A bench pump's head is taken off and refitted by its user, so motor and pump shaft never line up exactly. This piece passes the torque between them.

Datum: the front face of the motor's coupling, on its axis.
- Coupling: 24 mm across, with a slot 17 mm wide and 8 mm deep right across its face. A 6.35 mm bore goes on behind the slot; the motor shaft ends 10.8 mm down.
- Pump shaft: a tang 12 mm wide and 3.4 mm thick, reaching 5.3 mm into the slot, its width square to the slot's length.
- Offset: up to 0.6 mm in any direction.
- Torque 1.26 Nm, up to 400 rpm, reversing; total play under 1°.
- The tang must find its way in unseen.
- With the head off, a fixed lip with a 17 mm hole, just in front, must keep the piece in.
- 3,000 a year.

The offset splits into two slides at right angles: the block moves along the coupling's slot, and the tang moves across it in a groove. The block is bearing bronze, turned and milled from bar, and greased where it slides.

The block is 16.96 mm wide in the 17 mm slot and 11 mm long. Its groove is 3.44 mm wide for the 3.4 mm tang. Clearances of 0.04 mm over 11 and 12 mm give about 0.8° of play in all. The groove runs right across the block, which leaves the tang more than its 0.6 mm each way, and is 5.8 mm deep, 0.5 mm more than the tang needs.

Acetal would slide dry on steel and mould in one shot, but its fit in the slot fails when warm. Over 17 mm acetal outgrows steel by about 0.0016 mm per degree, so a block that fits at 20 °C has lost its 0.04 mm at 45 °C, which a coupling on a working motor's shaft can pass; it then binds and loads the bearings. Twice the clearance in the slot would give 1.2° of play. Bronze grows like steel, so it keeps its 0.04 mm. An open groove is simpler to mill than a closed pocket, but only the 2.2 mm floor then joins the block's two halves. It bends at about 45 MPa, which bronze stands.

At 1.26 Nm the tang presses on the groove at two places with about 158 N each, on 23 mm², or 7 MPa on average, which greased bronze stands.

The mouth flares by 1.2 mm a side to catch the tang's thickness. A 5.15 mm peg sits loosely in the 6.35 mm bore and keeps the block near the middle while the head is off. The block measures 20 mm across its corners, so the 17 mm lip holds it in.

The model, in build123d:

```python
"""Slider, of bearing bronze, greased. It slides one way in the coupling's slot, and the tang slides the other way in it; a loose peg keeps it near the middle."""

from build123d import *

CUT = Mode.SUBTRACT
ADD = Mode.ADD
DOWN = (Align.CENTER, Align.CENTER, Align.MAX)
DRAFT = 0.6
MOTOR_SHAFT = 6.35
COUPLING_Z = -2.2
SLIDER, SLIDER_FIT, FLOAT = (17, 11, 8), 0.04, 0.6  # an Oldham coupling: the two shafts may be 0.6 out of line either way
TANG_W = 3.4
TANG_L = 7.5


def prism(outline, z0, z1, mode=ADD, taper=DRAFT, on=Plane.XY):
    """An outline at z0, drawn out to z1; it narrows on the way by its draft."""
    way, solids = Vector(0, 0, z1 - z0), []
    for face in outline.faces():
        solid = Solid.extrude(face, way)
        if taper:
            solid = solid.draft(solid.faces().filter_by(lambda f: abs(f.normal_at().Z) < 0.5), Plane((0, 0, 0), z_dir=way), taper)
        solids.append(on.offset(z0) * solid)
    add(solids, mode=mode)


def pins(places, d, z0, z1, mode=ADD, taper=DRAFT, on=Plane.XY):
    """Round bosses or holes, d across at z0."""
    with BuildSketch() as circles:
        with Locations(*places):
            Circle(d / 2)
    prism(circles.sketch, z0, z1, mode, taper, on)


length, width, high = SLIDER
groove = (length + 2, TANG_W + SLIDER_FIT)  # milled right across, open at both ends
with BuildPart() as slider:
    Box(length - SLIDER_FIT, width, high, align=DOWN)
    pins([(0, 0)], MOTOR_SHAFT - 2 * FLOAT, -high, -high - 2, taper=0)
    Box(*groove, TANG_L + COUPLING_Z + 0.5, align=DOWN, mode=CUT)
    for z, y in ((-1.5, 0), (0, 2.4)):  # leads the tang in
        with BuildSketch(Plane.XY.offset(z)):
            Rectangle(groove[0], groove[1] + y)
    loft(ruled=True, mode=CUT)

result = slider.part
```
